- Lower half of a flat gearbox that drives a robot's wheels and two brushes.
- Datum: robot centre at floor level; x right, y forward, z up, in mm.
- Wheels 37 across, 3 thick, undersides at z 36.5, hubs resting at 36. Four turn on 2 mm pins at (−52.2, 55.9), (−16.3, 52.9), (18.9, 45.4), (52.9, 57.2).
- A cluster gear on a pin at (37.8, 72.0); its large wheel lies at z 42–45.
- Brush gears at (±84, 39), with 7 mm shafts going down.
- A gear at (0, 85) over a fixed bush, 9.4 across.
- Motor at (47, 91), below: 24 across, pilot boss 6.2, two M2 holes 17 apart, shaft 8 long to reach the cluster's wheel.
- A cover closes it at z 41.
- Chassis: a roof at z 33.5 around the bush; bosses for 2.6 mm screws at (±91, 63.5), (±59.5, 31), tops at z 20.
- Stall: 5 N on a tooth, 10 N on a pin. Greased.
- 100,000 yearly.

All shaft centres but the bush's belong in one piece, so that their meshes depend on one mould. A 9.55 mm hole fits closely round the bush and lines the two up. ABS, injection moulded, holds them and takes screws directly.

The floor is 1.4 mm thick at z 33.5. Round trays of 19.4 mm radius leave 0.9 mm around the teeth. Raised pads bring the hubs to z 36, so only the hubs rub and not the wheels.

The pins press into 1.98 mm holes 4 mm deep, in bosses that reach 3 mm below the floor. The cover steadies their upper ends. The brush shafts run in 7.2 mm bores through similar bosses.

The motor hangs in a nest 24.4 mm wide and 6.1 mm deep. Its face lies at z 39.6, so its shaft ends at 47.6 and passes the cluster's wheel.

Four hollow legs reach down to z 20. Their 5.6 mm wells take screw and driver from above, onto 2 mm seats. Five ears around the rim are cored for the cover's screws.

The model, in CadQuery:

```python
"""Gearbox base."""

from math import acos, atan2, cos, degrees, dist, radians, sin, tan
import cadquery as cq


def ahead(start, length, angle):
    """The place that lies so far from start, at that angle from +x."""
    return start[0] + length * cos(radians(angle)), start[1] + length * sin(radians(angle))


def bearing(a, b):
    return degrees(atan2(b[1] - a[1], b[0] - a[0]))


def between(a, b, length):
    """The place that lies so far from both a and b, to the left of the way from a to b."""
    return ahead(a, length, bearing(a, b) + degrees(acos(dist(a, b) / 2 / length)))


def both(*spots):
    """Each place and its mirror image across the centre line, left first."""
    return [(side * x, y) for x, y in spots for side in (-1, 1)]


WALL = 2
THIN = 1.4
DRAFT = 1
PIN_DRAFT = 0.6
BOSS_D, PILOT_D, CLEAR_D, WELL_D = 5.2, 2.1, 3.1, 5.6
TURRET_AT = (0, 85)
BUSH_D = 9.2
PRESS = 0.02
PLAY = 0.2
BRUSH_SPOTS = both((84, 39))
BRUSH_SHAFT_D = 7
MODULE = 0.5
WHEEL_TEETH = 72
PINION_TEETH = 12
SHIFT = 0.3
WIDE_MESH = MODULE * WHEEL_TEETH
PINION_MESH = MODULE * ((WHEEL_TEETH + PINION_TEETH) / 2 + SHIFT)
INNER_LEFT = ahead(TURRET_AT, WIDE_MESH, -117)
INNER_RIGHT = ahead(INNER_LEFT, WIDE_MESH, -12)
IDLER_GEAR_SPOTS = [between(BRUSH_SPOTS[0], INNER_LEFT, WIDE_MESH), INNER_LEFT, INNER_RIGHT, between(INNER_RIGHT, BRUSH_SPOTS[1], WIDE_MESH)]
MOTOR_AT = (47, 91)
CLUSTER_AT = between(IDLER_GEAR_SPOTS[3], MOTOR_AT, PINION_MESH)
WHEEL_SPOTS = [*BRUSH_SPOTS, *IDLER_GEAR_SPOTS, TURRET_AT, CLUSTER_AT]
BOX_Z = 33.5
BOX_FLOOR_Z = 34.9
THRUST_Z = 36
SPLIT_Z = 41
TRAY_R, NEST_R, HUB_D = 19.4, 14.6, 5
PIN_D = 2
PIN_Z = 32
FOOT_SPOTS, FOOT_Z = both((91, 63.5), (59.5, 31)), 20
EAR_REACH, BAY_AT, BAY_D = 23.2, (18, 66), 16  # the bay joins the round trays ahead of the third idler
EAR_SPOTS = [*(ahead(s, EAR_REACH, -90) for s in BRUSH_SPOTS), between(INNER_RIGHT, INNER_LEFT, EAR_REACH),
             between(INNER_LEFT, TURRET_AT, EAR_REACH), between(IDLER_GEAR_SPOTS[3], BRUSH_SPOTS[1], EAR_REACH)]
MOTOR_D = 24
MOTOR_BOSS_D = 6.2
MOTOR_HOLES = 17
MOTOR_Z, MOTOR_ANGLE = SPLIT_Z - THIN, bearing(CLUSTER_AT, MOTOR_AT) + 90
MOTOR_SCREW_SPOTS = [ahead(MOTOR_AT, side * MOTOR_HOLES / 2, MOTOR_ANGLE) for side in (-1, 1)]


def post(spots, d, z0, z1, draft=DRAFT):
    """Round bosses or cored holes, d across at z1 and wider by the draft toward their root at z0."""
    h = abs(z1 - z0)
    radii = (d / 2 + h * tan(radians(draft)), d / 2)
    places = [cq.Vector(x, y, min(z0, z1)) for x, y in spots]
    if draft:
        solids = [cq.Solid.makeCone(*(radii if z1 > z0 else radii[::-1]), h, place) for place in places]
    else:
        solids = [cq.Solid.makeCylinder(d / 2, h, place) for place in places]
    return cq.Workplane("XY").newObject(solids).combine()


def hole(spots, d, z0, z1, lead=0):
    """Straight holes from their mouth at z0 to z1, with a lead-in."""
    tool = post(spots, d, z0, z1, 0)
    if lead:
        tool = tool.union(post(spots, d, z0, z0 + (lead if z1 > z0 else -lead), 45))
    return tool


def pilots(spots, z0, z1):
    """Cored holes for tapping screws, from their mouth at z0 to z1, with a lead-in."""
    core = post(spots, PILOT_D - 2 * abs(z1 - z0) * tan(radians(PIN_DRAFT)), z0, z1, PIN_DRAFT)
    return core.union(post(spots, PILOT_D - 0.2, z0, z0 + (0.5 if z1 > z0 else -0.5), 45))


def gearbox_body(z0, z1):
    """The outline that base and cover share."""
    return (
        post(WHEEL_SPOTS, 2 * (TRAY_R + THIN), z0, z1)
        .union(post([MOTOR_AT], 2 * NEST_R, z0, z1))
        .union(post(EAR_SPOTS, BOSS_D + 0.8, z0, z1))
        .union(post([BAY_AT], BAY_D + 4, z0, z1))
    )


pins = [*IDLER_GEAR_SPOTS, CLUSTER_AT]
room = (
    post(WHEEL_SPOTS, 2 * TRAY_R, SPLIT_Z, BOX_FLOOR_Z)
    .union(post([BAY_AT], BAY_D, SPLIT_Z, BOX_FLOOR_Z))
    .cut(post([MOTOR_AT], 2 * NEST_R - 1.4, BOX_FLOOR_Z, SPLIT_Z))
    .cut(post(pins, HUB_D + 1, BOX_FLOOR_Z, THRUST_Z))
    .cut(post(BRUSH_SPOTS, BRUSH_SHAFT_D + 3.4, BOX_FLOOR_Z, THRUST_Z))
)
result = (
    gearbox_body(BOX_Z, SPLIT_Z)
    .union(post(FOOT_SPOTS, 13, BOX_Z, BOX_FLOOR_Z))
    .union(post(FOOT_SPOTS, WELL_D + 2.4, BOX_Z, FOOT_Z))
    .cut(room)
    .union(post(pins, HUB_D + 0.4, BOX_Z, BOX_Z - 3))
    .union(post(BRUSH_SPOTS, BRUSH_SHAFT_D + 3.4, BOX_Z, BOX_Z - 3))
    .cut(post([MOTOR_AT], MOTOR_D + 0.4, BOX_Z, MOTOR_Z))
    .cut(hole([MOTOR_AT], MOTOR_BOSS_D + 0.1, MOTOR_Z, SPLIT_Z, 0.3))
    .cut(hole(MOTOR_SCREW_SPOTS, 2.4, MOTOR_Z, SPLIT_Z))
    .cut(hole([TURRET_AT], BUSH_D + 0.35, BOX_Z, BOX_FLOOR_Z, 0.3))
    .cut(hole(BRUSH_SPOTS, BRUSH_SHAFT_D + PLAY, THRUST_Z, BOX_Z - 3, 0.3))
    .cut(post(BRUSH_SPOTS, BRUSH_SHAFT_D + PLAY, BOX_Z - 3, BOX_Z - 0.3, 3))
    .cut(hole(pins, PIN_D - PRESS, THRUST_Z, PIN_Z, 0.3))
    .cut(post(FOOT_SPOTS, WELL_D, BOX_FLOOR_Z, FOOT_Z + WALL))
    .cut(hole(FOOT_SPOTS, CLEAR_D + 0.2, FOOT_Z, FOOT_Z + WALL))
    .cut(pilots(EAR_SPOTS, SPLIT_Z, BOX_Z))
)
```
